Two of these close off a motor's stator, one at each end, 80,000 a year. Radii are from the motor's axis, heights from the stack's face.

- Job: keep end turns off the steel and in place while wire is wound under tension.
- Twelve teeth, 30° apart, 10.5 mm wide. Slot bottoms lie 54.6 mm out, measured along a tooth.
- Film liners stand 2.5 mm out of every slot, 0.3 mm thick, against its walls.
- Coils fill radius 43 to 54.3 on each tooth. Their end turns are 4.4 mm thick at the inside and 7.4 mm at the outside.
- Inside, a housing sleeve reaches radius 41.0 at height 10.
- Outside, lugs reach in to radius 56.1 at tooth middles and 58.1 at one slot middle, up to height 13.
- Class F winding, flame-retardant, resin impregnated.

The part is a thin electrical frame with twelve repeats, so I mould it in PBT-GF30 V0, which is stiff, insulating and flame-retardant. It parts at its flat seating face.

A pad 3 mm thick covers each tooth and lifts the wire above the 2.5 mm liner edges. The pads are 9.9 mm wide on 10.5 mm teeth, which leaves the liners room at both flanks. Wire is pulled round their long upper edges under tension, and a square edge can crack its enamel, so both edges of every pad are rounded to 0.5 mm. The rounding ends level with the liners' edges.

At each tooth tip a fence 1.7 mm thick rises to 10 mm, above the 7.4 mm that the inner turns reach. It is 8.9 mm wide, to stand on the flat between the roundings, and starts at radius 41.3, clear of the sleeve. Outside, a ring 13 mm high holds the outer turns, which reach 10.4 mm.

The ring has twelve sides, 54.7 mm out, so it passes just behind the liners. Its wall is only 1.2 mm at the foot, because the lugs leave no more. Draft is 0.5° on the ring and 1° on the fences.

The model, in CadQuery:

```python
"""End insulator. Covers the ends of the teeth; a fence at each tip and a twelve-sided ring keep the end turns in place."""

import math

import cadquery as cq

TEETH = 12
TOOTH_W = 10.5
HALF_PITCH = 180 / TEETH
SLOT_BOTTOM = 54.6
INSULATOR_T, INSULATOR_H, INSULATOR_WALL, INSULATOR_PLAY = 3, 13, 1.2, 0.3
FENCE_FROM, FENCE_H = 41.3, 10  # between the end turns and the housing's sleeve
COIL_FROM = 43
PAD_EDGE_R = 0.5  # the wire is pulled round the pads' long upper edges
RING_DRAFT, FENCE_DRAFT = 0.5, 1


def ring_corners(to_flat):
    """Corners of the twelve-sided outline, with a flat square to each tooth."""
    radius = to_flat / math.cos(math.radians(HALF_PITCH))
    angles = [math.radians((2 * i + 1) * HALF_PITCH) for i in range(TEETH)]
    return [(radius * math.cos(a), radius * math.sin(a)) for a in angles]


RING_FROM = SLOT_BOTTOM + 0.1  # the end insulator's ring passes over the liners' cuffs

outside = (
    cq.Workplane("XY")
    .polyline(ring_corners(RING_FROM + INSULATOR_WALL))
    .close()
    .extrude(INSULATOR_H, taper=RING_DRAFT)
)
# the opening is widest at the top, so it is drawn there and narrows downwards
inside_top = RING_FROM + INSULATOR_H * math.tan(math.radians(RING_DRAFT))
inside = (
    cq.Workplane("XY")
    .workplane(offset=INSULATOR_H)
    .polyline(ring_corners(inside_top))
    .close()
    .extrude(-INSULATOR_H, taper=RING_DRAFT)
)
insulator = outside.cut(inside)

pad, fence = TOOTH_W - 2 * INSULATOR_PLAY, COIL_FROM - FENCE_FROM
tooth_cover = (
    cq.Workplane("XY")
    .box(RING_FROM + INSULATOR_WALL / 2 - FENCE_FROM, pad, INSULATOR_T, centered=(False, True, False))
    .edges("|X and >Z")
    .fillet(PAD_EDGE_R)
    .translate((FENCE_FROM, 0, 0))
)
tooth_fence = (
    cq.Workplane("XY", origin=(FENCE_FROM + fence / 2, 0, INSULATOR_T))
    .rect(fence, pad - 2 * PAD_EDGE_R)  # on the flat between the roundings
    .extrude(FENCE_H - INSULATOR_T, taper=FENCE_DRAFT)
)
tooth_cover = tooth_cover.union(tooth_fence)

for i in range(TEETH):
    insulator = insulator.union(tooth_cover.rotate((0, 0, 0), (0, 0, 1), i * 360 / TEETH))

result = insulator
```
